A toothed belt in a robot's wrist is tensioned by an idler pressed on its back, and this post carries the idler's 15 × 28 × 7 mm bearing and lets a fitter shift it. The post stands on a machined seat, 23 mm across, with an M5 threaded hole in its middle; the bearing's mid-plane must lie 9.5 mm above that seat. The idler's axis has to move 2.5 mm to either side of its middle position, be set by hand and then stay put under a belt force of up to 100 N. A second belt runs 19 mm above the seat, and nothing may touch it, screw head included. The case is dry; 600 a year.

Turning a post about an off-centre screw gives fine adjustment with no slide or extra parts. The screw hole lies 2.5 mm from the post's axis, which is exactly the shift wanted each way. A foot of 17 mm then sweeps 8.5 + 2.5 = 11 mm from the screw and stays on the 23 mm seat.

The foot is 6 mm high and stands out 1 mm round the seat above it, as a shoulder on which the bearing's inner ring rests at the right level. Above it comes a ground 15 mm seat, 9 mm long. The post is 15 mm high in all, so a flat button head ends at 17.75 mm, under the second belt. That head, 9.5 mm across, reaches 7.25 mm from the post's axis and so stays off the bearing.

The belt can twist the post with only 100 N × 2.5 mm = 0.25 N m. The screw at 5 kN holds about 3 N m. A 2.5 mm hole opposite takes a pin spanner. C45 suits the ground seat.

The part in OpenSCAD (millimetres):

```openscad
/* Short eccentric. It stands along z; z = 0 is the bearing's mid-plane, and the seat under the foot lies at z = -9.5. */

$fn = 96;
eps = 0.01;

DRILL_POINT = 118;
LEAD = 0.3;
SEAT_FIT = 0.009;  // ISO 286 k5 to m5, on ground bearing seats, motor shafts and dowels

BELT_FLOOR = -67;
IDLER_THROW = 2.5;

A6_BELT_Y = -75.5;
IDLER_TOP = 5.5;
ECCENTRIC_D = 17;

foot = A6_BELT_Y - BELT_FLOOR - 1;
shoulder = -3.5;
seat_d = 15;
screw_d = 5.2;
spanner_d = 2.5;
spanner_depth = 4;
spanner_x = -4.5;

function tight(d) = d + SEAT_FIT;

// The body of a turned piece, about z.
module shaft() {
    r = ECCENTRIC_D / 2;
    seat_r = tight(seat_d) / 2;
    rotate_extrude()
        polygon([
            [0, foot],
            [r - LEAD, foot],
            [r, foot + LEAD],
            [r, shoulder - LEAD],
            [r - LEAD, shoulder],
            [seat_r, shoulder],
            [seat_r, IDLER_TOP - LEAD],
            [seat_r - LEAD, IDLER_TOP],
            [0, IDLER_TOP]
        ]);
}

// A blind hole down from z = 0; depth is how deep the full diameter of the drill goes.
module drilled(d, depth) {
    r = d / 2;
    rotate_extrude()
        polygon([
            [0, -depth - r / tan(DRILL_POINT / 2)],
            [r, -depth],
            [r, 1],
            [0, 1]
        ]);
}

difference() {
    shaft();

    // screw
    translate([IDLER_THROW, 0, foot - eps])
        cylinder(d = screw_d, h = IDLER_TOP - foot + 2 * eps);

    // spanner
    translate([spanner_x, 0, IDLER_TOP])
        drilled(spanner_d, spanner_depth);
}
```
